An optical encoder needs its light source held over the code track and its disc kept free of dust; one piece does both, 20,000 a year. Heights are rearward from the encoder's mounting face. The main board is 31 mm across, from 15.0 to 16.6 mm. Under it, at x = -13.3, hangs a socket 2.1 x 10.2 mm and 4.3 deep. The base below has a 31 mm step from 2.5 to 3.5 mm, with a 33 mm rim under it. The disc's rear face is at 7.5 mm and its track at radius 8.4 on the -x side; its hub is 11.4 mm across up to 9.0 mm, and a washer 9 mm across and a nut stand on that. The emitter is 3 mm across and 4.2 long below its flange, and is soldered to the main board. Three 4 mm posts stand at radius 12.8, at 0°, 120° and 240°. Outside, 33.7 mm is free. It is near 100 °C here.

The dust ring has a bore of 31.1 mm for the board and is 33.3 mm across. Its foot laps the base's step by 0.8 mm and stays 0.2 mm above the rim, so it never carries the board's weight.

A shelf 1.2 mm thick crosses the -x side with its top at 13 mm. A boss with a 3.1 mm hole holds the emitter upright over the track, with its tip 1.3 mm from the disc. The boss stays 1.5 mm clear of the washer.

Four ledges rise to 15 mm and seat the board. They stand between the posts. A window in the shelf fits round the socket with 0.3 mm a side, which clocks the piece without a separate pin. It is cemented to the board, so both come off together.

It is moulded in PBT with glass, which keeps its shape at 100 °C. The mould parts at the shelf, and the ring is drafted both ways from there.

The part in build123d (millimetres):

```python
"""Emitter holder. A dust ring round the main board, lapping the base's step, with a shelf that holds the emitter over the track.
Four ledges seat it on the board, and the window round the header's socket clocks it. It comes off with the board."""

import math
from build123d import *

BASE_D = 33
BASE_STEP = 2.5
POST_H = 15
MAIN_BOARD_D = 31
MAIN_BOARD_T = 1.6
TRACK_R = 8.4
HOLDER_WALL = 1
SHELF_TOP = 13
SHELF_T = 1.2
SHELF_W = 15
LED_BOSS_D = 5
LED_BOSS_L = 3.6
LED_D = 3
LEDGE_R, LEDGE_W, LEDGE_TURNS = 14.4, 3, (50, 140, 220, 310)
HEADER_X = -13.3
HEADER_PINS = 8
HEADER_PITCH = 1.27
HEADER_SOCKET_SIZE = (2.1, HEADER_PINS * HEADER_PITCH, 4.3)
UP = (Align.CENTER, Align.CENTER, Align.MIN)


def polar(radius, turn):
    return radius * math.cos(math.radians(turn)), radius * math.sin(math.radians(turn))


def lean(length, draft):
    return length * math.tan(math.radians(draft))


def turned(points):
    """A solid of revolution about z from its (diameter, z) corners."""
    with BuildPart() as solid:
        with BuildSketch(Plane.XZ):
            with BuildLine():
                Polyline(*[(d / 2, z) for d, z in points], close=True)
            make_face()
        revolve(axis=Axis.Z)
    return solid.part


HOLDER_BORE, HOLDER_TOP = MAIN_BOARD_D + 0.1, POST_H + MAIN_BOARD_T

rear, front = lean(HOLDER_TOP - SHELF_TOP, 1.5), lean(SHELF_TOP - BASE_STEP, 1.5)
outside = HOLDER_BORE + 2 * HOLDER_WALL + 0.2
with BuildPart() as holder:
    add(turned([(HOLDER_BORE + front, BASE_STEP + 0.2), (outside - front, BASE_STEP + 0.2), (outside, SHELF_TOP), (outside - rear, HOLDER_TOP), (HOLDER_BORE + rear, HOLDER_TOP), (HOLDER_BORE, SHELF_TOP)]))
    with BuildSketch(Plane.XY.offset(SHELF_TOP)):
        with Locations((LED_BOSS_D / 2 - TRACK_R + 0.1, 0)):
            RectangleRounded(BASE_D / 2, SHELF_W, 2, align=(Align.MAX, Align.CENTER))
        Circle(HOLDER_BORE / 2 + HOLDER_WALL / 2, mode=Mode.INTERSECT)
        with Locations((HEADER_X, 0)):
            RectangleRounded(HEADER_SOCKET_SIZE[0] + 0.6, HEADER_SOCKET_SIZE[1] + 0.6, 0.4, mode=Mode.SUBTRACT)
    extrude(amount=-SHELF_T)
    with BuildSketch(Plane.XY.offset(SHELF_TOP)):
        with Locations(*[Location(polar(LEDGE_R, turn), turn) for turn in LEDGE_TURNS]):
            RectangleRounded((HOLDER_BORE + HOLDER_WALL) / 2 - LEDGE_R, LEDGE_W, 0.4, align=(Align.MIN, Align.CENTER))
    extrude(amount=POST_H - SHELF_TOP, taper=1)
    with Locations((-TRACK_R, 0, SHELF_TOP - LED_BOSS_L)):
        Cone(LED_BOSS_D / 2 - 0.1, LED_BOSS_D / 2, LED_BOSS_L, align=UP)
    with Locations((-TRACK_R, 0)):
        Hole(LED_D / 2 + 0.05)

result = holder.part
```
